- Rear corner member of the welded stand in a floor-standing wafer dryer. Each machine has one on the left and one on the right, so 80 are needed a year.
- Heights count from its lower end, which stands on a foot plate. The stand's top is at 690 mm.
- All its faces lie 20 mm from its axis. Rails of 40 mm square 304 tube meet the front face, centred at 20, 150 and 670 mm, and the inner face at 20 and 670 mm.
- M5 screws enter up to 10 mm deep on each face's centre line. Outer face, side wall: 70, 345, 620 mm. Rear face, panels, the upper ones removable: 40, 115, 190, 345, 500, 575, 650 mm. Inner face, cable ties: 245, 445 mm. Panels must lie flat.
- On an uneven floor two diagonal posts may carry the 200 kg machine: 200 × 9.81 / 2 = 981 N each. A spinning rotor on rubber mounts also shakes the stand sideways.
- Damp air and dripping water.

The post has to join rails on two faces and take twelve M5 screws in a damp bay. I saw it from 40 × 40 mm tube in 304, which welds to the 304 rails, and passivate it. It is 690 mm long.

Weight does not set the wall: 981 N on about 380 mm², where two holes share a height, is 2.6 MPa. Sideways shaking matters more, and a 3 mm wall makes the tube 1.4 times as stiff in bending as 2 mm would.

A thread tapped in 3 mm would hold fewer than four turns of M5, and the upper rear panels come off for service. Each screw therefore gets a 7 mm hole for a rivet nut, countersunk to 9 mm so that the nut's head sits flush and the panel lies flat.

Every row of holes is symmetrical about mid-height, 345 mm. Turned end for end, the right-hand post becomes the left-hand one, so one drilling jig serves both.

The part in OpenSCAD (millimetres):

```openscad
/* Rear post. */

$fn = 96;

SKIRT = 70;  // floor to the cabinet's lower edge
TUBE = 40;
TUBE_WALL = 3;  // posts and top rails, which carry the process module
TUBE_R = 5;
RIVET_NUT = [7, 9];  // M5, countersunk: hole, head
STAND_TOP = 760;
SIDE_SCREW_ZS = [140, 415, 690];
REAR_SCREW_ZS = [110, 185, 260, 415, 570, 645, 720];
POST_TIE_ZS = [515, 315];  // alike from either end

length = STAND_TOP - SKIRT;
eps = 0.01;

// A rectangle with corner radius r, from z0 to z1.
module slab(w, h, z0, z1, r) {
    translate([0, 0, z0])
        linear_extrude(z1 - z0)
            offset(r = r)
                square([w - 2 * r, h - 2 * r], center = true);
}

module rivet_nut_head() {
    hole = RIVET_NUT[0];
    head = RIVET_NUT[1];
    depth = (head - hole) / 2;
    translate([0, 0, -depth])
        cylinder(h = depth + eps, r1 = hole / 2, r2 = head / 2 + eps);
}

// Cutter for one seat, with the tube's outer face at z = 0.
module rivet_nut_seat(wall) {
    translate([0, 0, -wall - eps])
        cylinder(h = wall + 2 * eps, d = RIVET_NUT[0]);
    rivet_nut_head();
}

module square_tube(length, wall) {
    difference() {
        slab(TUBE, TUBE, 0, length, TUBE_R);
        slab(TUBE - 2 * wall, TUBE - 2 * wall, -eps, length + eps, TUBE_R - wall);
    }
}

difference() {
    square_tube(length, TUBE_WALL);

    // wall screws
    for (z = SIDE_SCREW_ZS)
        translate([TUBE / 2, 0, z - SKIRT])
            rotate([0, 90, 0])
                rivet_nut_seat(TUBE_WALL);

    // cover screws
    for (z = REAR_SCREW_ZS)
        translate([0, TUBE / 2, z - SKIRT])
            rotate([-90, 0, 0])
                rivet_nut_seat(TUBE_WALL);

    // tie mounts
    for (z = POST_TIE_ZS)
        translate([-TUBE / 2, 0, z - SKIRT])
            rotate([0, -90, 0])
                rivet_nut_seat(TUBE_WALL);
}
```
